This part holds a standard servo at four places in a robot arm, and gives each pitch joint its second pivot.
- Servo: case 40.3 x 20 mm, shaft 10 mm from its middle. The ears' undersides are 26.6 mm above the case bottom, with 4.3 mm holes on 48 x 10. A disc on the shaft has its face 45.5 mm above the case bottom.
- Below the case, in line with the shaft, an M3 screw stands outward as a stud for a bearing. The part's outer face there is the datum, 50.4 mm from the disc's face.
- One side face, 15 mm from the shaft axis, takes links on up to four M3 screws on a 14 mm circle. Its centre is 24 mm from the datum and 10.5 mm to either side of the case's middle.
- The datum face can also be bolted down, by the same circle centred 20 mm from the shaft.
- Pan heads are 2.4 mm high.
- A fork swings round it: stay within 45 mm of the shaft axis. At one joint the fork carries another servo, whose case passes 28.4 mm from the axis. It swings 90 degrees to either side of straight out from the end nearer the shaft.
- Stall load 1.08 N m. 8,000 a year.

One 2 mm sheet of 5052-H32 can give all the faces: a flange under the case, a back plate beside it, and two tabs bent over to carry the ears. At 8,000 a year a progressive die pays. The stud's hole is tapped afterwards, in a jig.

The tabs' top faces are 31.5 mm above the datum. That leaves 2.9 mm between flange and case, room for the stud's 2.4 mm head. The back plate's inner face is 13 mm from the shaft axis, 3 mm clear of the case, so link screws fit there too.

The servo's ear holes are loose on M3 screws. I set the tab holes on 48.8 x 10.8 instead of 48 x 10, so that the four screws bear outward and hold the servo within 0.11 mm each way, apart from their own play in the tab holes.

Between the tabs the back plate runs on as a tongue to 37 mm, which gives the upper link screws metal above them. A 2 mm relief on each side separates it from the bends. The farthest corner is 42 mm from the shaft. At the end nearer the shaft, where the fork's servo passes at 28.4 mm, the corners are 24 mm from it.

The model, in OpenSCAD:

```openscad
// Servo cradle.

$fn = 96;
eps = 0.01;

SHEET = 2;
BEND_R = 2;  // one thickness
CORNER_R = 2;
CENTRE_HOLE = 8;
BOLT_R = 7;
M3 = 3;
M3_CLEAR = 3.2;
SHAFT_OFF = 10;  // shaft from the middle of the case
EAR_X = 24;
EAR_Y = 5;
EAR_SPLAY = 0.4;  // the four screws stand this far out in the ear holes, both ways, and so place the servo within 0.11
CRADLE_L = 58;
CRADLE_H = 37;
CRADLE_W = 25.5;
CRADLE_BACK = 15;  // shaft to the outer face of the back plate
FLANGE_L = 42;
WING_Z = 8.5;
TAB_X = 20.5;
TAB_Z = 31.5;
TAB_END = 10;
RELIEF = 2;
NECK_R = 1;
BACK_LOW = 13.5;  // heights of the back plate's patterns
BACK_HIGH = 24;
BACK_X = 10.5;  // the upper two, from the middle
WING_HOLE_X = 24.5;
WING_HOLE = 4;
WING_HOLE_Z = [BACK_LOW, BACK_LOW + 9.8];  // the upper one stays a thickness from the tab's bend

// The four screw places of a pattern.
function ring(x = 0, y = 0) =
    [[x + BOLT_R, y], [x, y + BOLT_R], [x - BOLT_R, y], [x, y - BOLT_R]];

// A pattern's holes as [x, y, diameter].
function pattern(x = 0, y = 0, centre = CENTRE_HOLE) =
    concat([[x, y, centre]], [for (p = ring(x, y)) [p[0], p[1], M3_CLEAR]]);

CRADLE_FLANGE_HOLES = concat(
    pattern(SHAFT_OFF, 0, M3),
    pattern(-SHAFT_OFF, 0, M3_CLEAR)  // the idler's hole is tapped, so that its screw stands as a stud
);
CRADLE_BACK_HOLES = concat(
    pattern(0, BACK_LOW),
    pattern(BACK_X, BACK_HIGH),
    pattern(-BACK_X, BACK_HIGH),
    [for (s = [1, -1], z = WING_HOLE_Z) [s * WING_HOLE_X, z, WING_HOLE]]
);
EAR_SCREWS = [for (s = [1, -1], t = [1, -1]) [s * (EAR_X + EAR_SPLAY), t * (EAR_Y + EAR_SPLAY)]];
CRADLE_TAB_HOLES = [for (p = EAR_SCREWS) [p[0], p[1], M3_CLEAR]];

mid = SHEET / 2;
back = CRADLE_BACK - SHEET / 2;
tab_w = CRADLE_L / 2 - TAB_X;
tongue = TAB_X - RELIEF;
bend_start = TAB_Z - SHEET - BEND_R;

module circles(holes) {
    for (h = holes)
        translate([h[0], h[1]]) circle(d = h[2]);
}

// The section of bent sheet whose middle line runs from a to c, square round b.
module bent_strip(a, b, c) {
    u = (a - b) / norm(a - b);
    v = (c - b) / norm(c - b);
    centre = b + (u + v) * (BEND_R + mid);
    steps = 24;
    outer = [for (i = [0 : steps]) let (t = 90 * i / steps)
        centre - (BEND_R + SHEET) * (v * cos(t) + u * sin(t))];
    inner = [for (i = [steps : -1 : 0]) let (t = 90 * i / steps)
        centre - BEND_R * (v * cos(t) + u * sin(t))];
    polygon(concat([a - v * mid], outer, [c - u * mid, c + u * mid], inner, [a + v * mid]));
}

// A section in y and z, drawn out along x.
module along_x(x, length) {
    translate([x, 0, 0]) rotate([90, 0, 90]) linear_extrude(length) children();
}

// The sliver between a square corner at the origin and its rounding.
module corner(r) {
    difference() {
        translate([-eps, -eps]) square(r + eps);
        translate([r, r]) circle(r);
    }
}

// A cut through a level sheet whose underside is at z.
module cut_level(z) {
    translate([0, 0, z - eps]) linear_extrude(SHEET + 2 * eps) children();
}

// A cut through the back plate, drawn in x and z.
module cut_back() {
    translate([0, CRADLE_BACK + eps, 0]) rotate([90, 0, 0])
        linear_extrude(SHEET + 2 * eps) children();
}

module sheet() {
    // flange and back plate
    along_x(-FLANGE_L / 2, FLANGE_L)
        bent_strip([CRADLE_BACK - CRADLE_W, mid], [back, mid], [back, bend_start]);

    // wings, bent over into the tabs that carry the servo's ears
    for (x = [TAB_X, -CRADLE_L / 2])
        along_x(x, tab_w)
            bent_strip([back, WING_Z], [back, TAB_Z - mid], [-TAB_END, TAB_Z - mid]);

    // tongue between the tabs
    translate([-tongue, CRADLE_BACK - SHEET, bend_start - RELIEF])
        cube([2 * tongue, SHEET, CRADLE_H - bend_start + RELIEF]);

    // rounded necks between the back plate and the wings
    for (s = [0, 1]) mirror([s, 0, 0])
        translate([FLANGE_L / 2, CRADLE_BACK, WING_Z]) rotate([90, 0, 0])
            linear_extrude(SHEET) rotate(-90) corner(NECK_R);
}

difference() {
    sheet();

    cut_back() {
        // a relief at each side of the tongue
        circles([for (s = [1, -1]) [s * (TAB_X - RELIEF / 2), bend_start, RELIEF]]);
        // corners of the tongue and the wings
        for (s = [0, 1]) mirror([s, 0, 0]) {
            translate([tongue, CRADLE_H]) rotate(180) corner(CORNER_R);
            translate([CRADLE_L / 2, WING_Z]) rotate(90) corner(CORNER_R);
        }
        circles(CRADLE_BACK_HOLES);
    }

    // flange
    cut_level(0) {
        for (s = [0, 1]) mirror([s, 0, 0])
            translate([FLANGE_L / 2, CRADLE_BACK - CRADLE_W]) rotate(90) corner(CORNER_R);
        circles(CRADLE_FLANGE_HOLES);
    }

    // tabs
    cut_level(TAB_Z - SHEET) {
        for (s = [0, 1]) mirror([s, 0, 0]) {
            translate([TAB_X, -TAB_END]) corner(CORNER_R);
            translate([CRADLE_L / 2, -TAB_END]) rotate(90) corner(CORNER_R);
        }
        circles(CRADLE_TAB_HOLES);
    }
}
```
